Drivers carry this charging connector in the boot and lay it on wet ground. Its open nose needs a cover that they pull off before charging and push back on afterwards.

Distances run back from the nose's front edge.
- The nose is a circle of 31.14 mm radius at the front, growing by 0.6° to the rear, with a flat 7 mm inside the circle. The corners beside the flat are rounded, 8.1 mm in radius at the front. Its edge has a 1 mm chamfer.
- It is free for 34.5 mm, up to the handle.
- Openings for the car's lock, 8 mm wide, lie from 6 to 15 mm, one through each side and a pocket in the flat. They must be covered too.
- The cover stays on by itself, yet comes off by hand, in gloves as well.
- A 1.2 mm cord ties it to the handle, from the side opposite the flat.
- It carries only its own weight and the hand's pull.
- -25 to +40 °C, rain and dirt. Yearly need: 30,000.

A cover that holds by stretching needs no catch, so I mould a plain D-shaped cup in TPU with walls of 1.3 to 1.6 mm.

If the whole inside gripped, the force would change with every small error in size. So the wall runs about 0.36 mm clear of the nose, and one bead, 1.5 mm wide, does the holding. Its radius is 30.95 mm where the nose measures about 31.34 mm, a stretch of 1.3%. The mould's core can be pulled past a bead that small.

The gap has to outlast frost. Moulded TPU varies by about 0.1 mm on this radius, and from 20 to -25 °C the cup shrinks about 0.14 mm more than the glass-filled nylon nose. Together they take 0.24 mm, which leaves 0.12 mm free. With a gap of only 0.06 mm the whole wall would grip in frost, and the cup would come off harder. The price is a higher bead: the core has to pass about 0.74 mm, a stretch of 2.4%, which TPU still takes.

The cup takes 23.9 mm of the nose. That covers the lock openings, which end at 15 mm, and puts the bead at 18.4 to 19.9 mm, on unbroken wall. It also leaves over 10 mm free before the handle. The mouth ahead of the bead is wider, so the cup lines up before it has to stretch.

Round the closed end a rim stands 0.8 mm proud, for fingers to pull on. The eye for the cord has a 2 mm hole and sits at the mouth, opposite the flat, on the cord's side.

CAD program (OpenSCAD, mm):

```openscad
// Cap, mouth up, flat toward +y. The closed end's outside is on z = 0;
// the nose's front edge seats at z = 1.6.

$fn = 180;

DRAFT = 0.6;
NOSE_R = 31.5;
FLAT = 7;
CAP_H = 25.5;
CAP_WALL = 1.6;
CAP_EYE = [0, -34.7];
EYE_HOLE = 2;
EYE_H = 2.5;
RIM_H = 2.4;
RIM_FILLET = 0.7;
eps = 0.01;

bore = NOSE_R;  // 0.36 clear of the drafted nose, so that the wall stays free in frost
bead = CAP_H - 5.5;

// The Type 2 outline, a circle with a flat and rounded corners.
module outline(r) {
    corner = r - 23;
    offset(r = corner) offset(delta = -corner)
        difference() {
            circle(r);
            translate([-r, r - FLAT]) square(2 * r);
        }
}

// The outline from z0 to z1, widening upward by its draft.
module dee(r, z0, z1, draft = 0) {
    if (draft == 0)
        translate([0, 0, z0]) linear_extrude(z1 - z0) outline(r);
    else
        hull() {
            translate([0, 0, z0]) linear_extrude(eps) outline(r);
            translate([0, 0, z1 - eps]) linear_extrude(eps)
                outline(r + (z1 - z0) * tan(draft));
        }
}

// The outline from 0 to h, with its top and bottom edges rounded.
module rounded_dee(r, h, fillet) {
    hull()
        for (a = [0 : 7.5 : 90]) {
            z = fillet * (1 - cos(a));
            dee(r - fillet * (1 - sin(a)), z, h - z);
        }
}

difference() {
    union() {
        rounded_dee(bore + CAP_WALL + 0.8, RIM_H, RIM_FILLET);  // rim to pull it by
        dee(bore + CAP_WALL, RIM_H - eps, CAP_H);
        translate([CAP_EYE[0], CAP_EYE[1], CAP_H - EYE_H])
            cylinder(d = 5.5, h = EYE_H);
    }
    translate([CAP_EYE[0], CAP_EYE[1], CAP_H - EYE_H - eps])
        cylinder(d = EYE_HOLE, h = EYE_H + 2 * eps);
    dee(bore, CAP_WALL, bead, DRAFT);
    dee(NOSE_R - 0.55, bead - eps, CAP_H + eps);  // only this bead grips the nose
    dee(NOSE_R + 0.2, bead + 1.5, CAP_H + eps, 1);  // lead-in
}
```
